A dressed table figure 270 mm high needs the rear half of her waistband, 500 times a year. The front half is already shaped: it is 7.5 mm high, its lowest 1.5 mm stands out by 0.25 mm as a hem, and its outer face follows an oval about 35 mm wide and 30 mm deep at 3 mm above the lower edge, slightly narrower toward the top. It ends 6 mm behind the waist hinge axis on both sides; the oval's rearmost point is about 17 mm behind that axis. The skirt's top edge lies inside the band, 1.5 mm above its lower edge, and is sewn to it. The bodice's lower edge lies inside as well while she is upright, its rearmost point 15 mm behind the hinge axis and 2.5 mm below it; it is sewn to the front half, with slack, and folds at that seam while she bows through 25°. Only plain hand seams are possible.

Plain seams mean that the curve has to be in the cloth before it is sewn. I starch cotton, stretch it over a block with the oval's shape and trim it when dry. The panel is one thickness, 0.5 mm.

Its inner face follows the front band's outer face, so it lies over the front's ends. It starts 2 mm behind the hinge axis. The front ends at 6 mm, which gives a 4 mm lap on each side for a row of stitches.

The height matches the front's 7.5 mm, so that the edges line up. With the bodice's back as the brief gives it, the band doesn't cover its rear edge at the deepest bow: that edge is then 15 sin 25° − 2.5 cos 25° = 4.1 mm above the hinge axis and the band's top only 3.5 mm, so a gap of about 0.6 mm opens at her back. A taller back half would stand above the front at the laps, so I've asked the bodice's designer for a back 1.5 mm longer instead. Its edge is then 15 sin 25° − 4 cos 25° = 2.7 mm above the axis at the deepest bow, about 0.8 mm inside the band, and level with the band's lower edge, within the skirt, while she is upright. The lowest 1.5 mm stands out by 0.25 mm as a hem, over the skirt's top edge. There are no gathers: the band has to lie flat between two fuller pieces.

CAD program (CadQuery, mm):

```python
"""Waistband back. The waist's hinge axis runs along x at y = 22, z = 188, and +y is behind it; the band's lower edge is at z = 184."""

import math
import cadquery as cq

CLOTH, HEM_RISE, STITCH_LINE = 0.5, 0.25, 1.5
BAND_ROWS = [(182, -18.3, 18.3, 8.6, 39.4, 2.5), (187, -17.4, 17.4, 9.2, 38.8, 2.5), (194, -16.5, 16.5, 9.6, 38.4, 2.5)]
BAND_BOTTOM, BAND_TOP, BAND_SEAM = 184, 191.5, 24


def eased(rows, count):
    """Rows at even steps, on curves that pass through the given ones and never overshoot them."""
    steps = [math.hypot(b[0] - a[0], max(abs(v - u) for u, v in zip(a[1:5], b[1:5]))) for a, b in zip(rows, rows[1:])]
    rates = [[(v - u) / h for u, v in zip(a, b)] for a, b, h in zip(rows, rows[1:], steps)]
    slopes = [rates[0], *([2 * p * q / (p + q) if p * q > 0 else 0 for p, q in zip(a, b)] for a, b in zip(rates, rates[1:])), rates[-1]]
    out = []
    for i in range(count):
        s, k = i * sum(steps) / (count - 1), 0
        while k < len(steps) - 1 and s > steps[k]:
            s, k = s - steps[k], k + 1
        t, h = s / steps[k], steps[k]
        out.append([(1 + 2 * t) * (1 - t) ** 2 * a + t * (1 - t) ** 2 * h * p + t * t * (3 - 2 * t) * b + t * t * (t - 1) * h * q
                    for a, b, p, q in zip(rows[k], rows[k + 1], slopes[k], slopes[k + 1])])
    return out


def closed_curve(points):
    return cq.Wire.assembleEdges([cq.Edge.makeSpline(points, periodic=True, parameters=list(range(len(points) + 1)))])


def dress_form(rows, grow=0.0):
    """The smooth solid through rows, grown or shrunk all over."""
    grid, count = [], 36
    for z, x0, x1, y0, y1, full in eased(rows, 14):
        grid.append([])
        for j in range(count):
            turn = math.tau * j / count + 1.4
            c, s = math.cos(turn), math.sin(turn)
            reach = (abs(c) ** full + abs(s) ** full) ** (-1 / full)
            grid[-1].append(cq.Vector((x0 + x1) / 2 + (x1 - x0) / 2 * reach * c, (y0 + y1) / 2 + (y1 - y0) / 2 * reach * s, z))
    rings = []
    for k, ring in enumerate(grid):
        below, above = grid[max(k - 1, 0)], grid[min(k + 1, len(grid) - 1)]
        normals = [(ring[(j + 1) % count] - ring[j - 1]).cross(above[j] - below[j]).normalized() for j in range(count)]
        lift = -1 if k == 0 else sum(n.z for n in normals) / count
        flat = [cq.Vector(n.x, n.y, 0) for n in normals]
        rings.append(closed_curve([p + (f * ((1 - n.z * lift) / f.Length**2) + cq.Vector(0, 0, lift)) * grow
                                   for p, n, f in zip(ring, normals, flat)]))
    return cq.Solid.makeLoft(rings)


FAR = 60


def cloth(z0, z1, rise=0.0):
    """The band's cloth behind the seam, from z0 to z1, raised off the form."""
    return (
        cq.Workplane("XY", origin=(0, BAND_SEAM, z0))
        .box(2 * FAR, FAR - BAND_SEAM, z1 - z0, centered=(True, False, False))
        .intersect(dress_form(BAND_ROWS, rise + CLOTH))
        .cut(dress_form(BAND_ROWS, rise))
    )


hem_top = BAND_BOTTOM + STITCH_LINE

# the slight rise of the hem runs along the lower edge
result = cloth(hem_top, BAND_TOP).union(cloth(BAND_BOTTOM, hem_top, HEM_RISE))
```
